A rotary valve is turned by a small arm, and this pin is the arm's working end. Take the arm's top face as datum. The arm is 4 mm thick, with a 3.5 mm hole 8 mm from the valve's axis. Above it, a push rod ends in a ball joint whose centre must stand 5 mm over the datum. The ball has a collar that ends 3 mm below this centre, and is held by an M2 x 8 screw, of which 3 mm reaches past the collar. Below the arm, the pin swings between two rubber bumpers that lie 4.8 to 7.3 mm under the datum. They are placed for a 3.5 mm pin and a 90 degree turn. The valve body's face is 7.3 mm down and must not be touched. At worst the rod pushes sideways with 66 N, and the bumper answers with 47 N. We build 1,200 a year.

One turned pin can serve both the ball and the bumpers, so nothing has to line up between them. It is nickel silver, brazed into the arm and silver plated, with its thread masked.

The shank is 3.47 mm, an easy fit in the 3.5 mm hole. It reaches 6.9 mm below the datum: 2.1 mm alongside the bumpers, yet 0.4 mm clear of the valve body. A 4.5 mm head, 2 mm high, sits on the arm and brings the ball's centre to the required 5 mm.

The M2 hole is 5 mm deep, so the screw's 3 mm never bottoms. It weakens the pin just where the head meets the shank. There, 66 N x 5 mm on a 3.47 mm section with a 2 mm hole gives about 90 MPa, which nickel silver carries easily.

The model, in FreeCAD:

```python
"""Crank pin. Its lower end meets the bumpers; its head carries the ball."""

import FreeCAD as App
import Part
from FreeCAD import Vector

CASING_TOP = 16.5
BOSS_TOP = 19.5
STOP_PIN = 3.5
ARM_Z = BOSS_TOP + 0.3
ARM_T = 4
PIN_HEAD = 2


r, low = STOP_PIN / 2 - 0.015, CASING_TOP + 0.4 - ARM_Z - ARM_T

pin = Part.makeCylinder(r, -low, Vector(0, 0, low))
pin = pin.makeChamfer(0.2, [e for e in pin.Edges if e.BoundBox.ZMax < low + 0.1])
head = Part.makeCylinder(2.25, PIN_HEAD)
hole = Part.makeCylinder(1, PIN_HEAD + 3, Vector(0, 0, -3))

result = pin.fuse(head).cut(hole).removeSplitter()
Part.show(result)
```
